The drive of a wafer elevator is built on an upright plate, which also closes the front of its cover. Datum: middle of the deck's front edge, on its top; x right, y back, z up, in mm.

- Deck: 5.5 holes at x ±46.5; a hole and a slot for 4 mm dowels at x -62 and 62; all at y 5.
- Rib, 19 wide, at x 46, its front at y 10: M5 threads at z 52.45, 171.45 and 290.45; dowel slots, 4 wide, at z 81.45 and 261.45.
- Drive bracket, 12.7 thick, underside at z 224.2, x -76.2 to 36.5, front edge at y 8.5: M5 threads at x -69 and 19.5, z 230.55. The plate sets its height and takes 530 N from it, up or down.
- Circuit board on M2.5 posts, 78 x 59, centred at x -14.5, z 299.2. A soft pad brings its heat to the plate.
- Cover opening: 152.8 wide, 343.1 high.
- 200 a year.

Three things must stand in fixed relation on this plate: deck, rib and drive bracket. It must also carry heat away from the board. 6061-T6 plate does both, milled on two sides and anodised with groove, threads and dowel holes masked.

It is 10 mm thick, which fills the space from the deck's front edge to the rib. The M5 threads in its foot then have 2.5 mm of metal on each side. At 152.4 x 342.9 mm it closes the cover's opening with 0.2 mm to spare at the sides and top.

A groove 1.5 mm deep and 12.85 mm high takes the bracket's edge, so downward thrust goes straight into a shoulder. Upward thrust is held first by the screws' friction, as the upper shoulder stands 0.15 mm off. With 0.4 mm lost to the bracket's broken edge, 530 N on 112.7 x 1.1 mm is 4.3 MPa.

Dowels pressed into back and foot set the rib and the plate itself. The M5 heads are sunk in the front face. The board's posts screw into M2.5 through threads.

CAD program (CadQuery, mm):

```python
"""Main plate."""

import cadquery as cq

PITCH = {2.5: 0.45, 3: 0.5, 4: 0.7, 5: 0.8, 6: 1}
TAP_DRILL = {2.5: 2.05, 3: 2.5, 4: 3.3, 5: 4.2, 6: 5}
CLEAR = {2: 2.4, 2.5: 2.7, 3: 3.4, 4: 4.5, 5: 5.5, 6: 6.6}
COUNTERBORE = {5: (9.2, 5.2)}  # diameter, depth
LONG_M5 = (5, 13)
DOWEL_PRESS = (3.98, 5.5)
DRILL_POINT = 0.3  # of the diameter
EDGE_BREAK = 0.4
WIDTH = 152.4
LEG_H = 38.1
END_T = 12.7
DECK_Z = LEG_H + END_T
FOOT_SCREW_X = 46.5
FOOT_DOWEL_X = 62
MAIN_H, MAIN_CORNER_R = 342.9, 5
MAIN_T = 10
RIB_X, RIB_SCREW_PITCH = 46, 119
BRACKET_SCREW_X = (-69, 19.5)
BOARD_X, BOARD_Z, BOARD_HOLES = -14.5, 350, (78, 59)
RIB_DOWEL_SPAN = 180
BRACKET_Z = 275
BRACKET_T = 12.7
BRACKET_MID = BRACKET_Z + BRACKET_T / 2
BRACKET_GROOVE = 1.5
BRACKET_PLAY = 0.15
BRACKET_Y = MAIN_T - BRACKET_GROOVE

FOOT_SCREWS = [(a * FOOT_SCREW_X, MAIN_T / 2) for a in (-1, 1)]
FOOT_DOWELS = [(a * FOOT_DOWEL_X, MAIN_T / 2) for a in (-1, 1)]
RIB_SCREWS = [(RIB_X, MAIN_H / 2 + k * RIB_SCREW_PITCH) for k in (-1, 0, 1)]
RIB_DOWELS = [(RIB_X, MAIN_H / 2 + a * RIB_DOWEL_SPAN / 2) for a in (-1, 1)]
BRACKET_SCREWS = [(x, BRACKET_MID - DECK_Z) for x in BRACKET_SCREW_X]
FACE_SCREWS = RIB_SCREWS + BRACKET_SCREWS
STANDOFFS = [
    (BOARD_X + a * BOARD_HOLES[0] / 2, BOARD_Z - DECK_Z + b * BOARD_HOLES[1] / 2)
    for a in (-1, 1)
    for b in (-1, 1)
]

plate = (
    cq.Workplane("XY")
    .box(WIDTH, MAIN_T, MAIN_H, centered=(True, False, False))
    .edges("|Y and >Z")
    .fillet(MAIN_CORNER_R)
    .faces("<Y or >Y")
    .edges()
    .chamfer(EDGE_BREAK)
)

# the groove locates the drive bracket
groove = (
    cq.Workplane("XY", origin=(0, BRACKET_Y, BRACKET_Z - DECK_Z))
    .box(WIDTH, BRACKET_GROOVE, BRACKET_T + BRACKET_PLAY, centered=(True, False, False))
)
plate = plate.cut(groove)

plate = (
    plate.copyWorkplane(cq.Workplane("XZ"))
    .pushPoints(FACE_SCREWS)
    .cboreHole(CLEAR[5], *COUNTERBORE[5])
    .copyWorkplane(cq.Workplane("XZ"))
    .pushPoints(STANDOFFS)
    .hole(2.5)  # M2.5 through
)

dowel_d, dowel_depth = DOWEL_PRESS
rib_dowels = (
    cq.Workplane("XZ", origin=(0, MAIN_T, 0))
    .pushPoints(RIB_DOWELS)
    .circle(dowel_d / 2)
    .extrude(dowel_depth)
)
plate = plate.cut(rib_dowels)

# Blind threads, drilled three pitches deeper.
screw_d, screw_depth = LONG_M5
threads = cq.Workplane("XY").pushPoints(FOOT_SCREWS).circle(screw_d / 2).extrude(screw_depth)
tap_drills = (
    cq.Workplane("XY")
    .pushPoints(FOOT_SCREWS)
    .circle(TAP_DRILL[screw_d] / 2)
    .extrude(screw_depth + 3 * PITCH[screw_d])
)
plate = plate.cut(threads).cut(tap_drills)

# Blind holes that end in the drill's point.
pointed_hole = (
    cq.Workplane("XZ")
    .polyline(
        [
            (0, 0),
            (dowel_d / 2, 0),
            (dowel_d / 2, dowel_depth),
            (0, dowel_depth + DRILL_POINT * dowel_d),
        ]
    )
    .close()
    .revolve(360, (0, 0), (0, 1))
)
for x, y in FOOT_DOWELS:
    plate = plate.cut(pointed_hole.translate((x, y, 0)))

result = plate
```
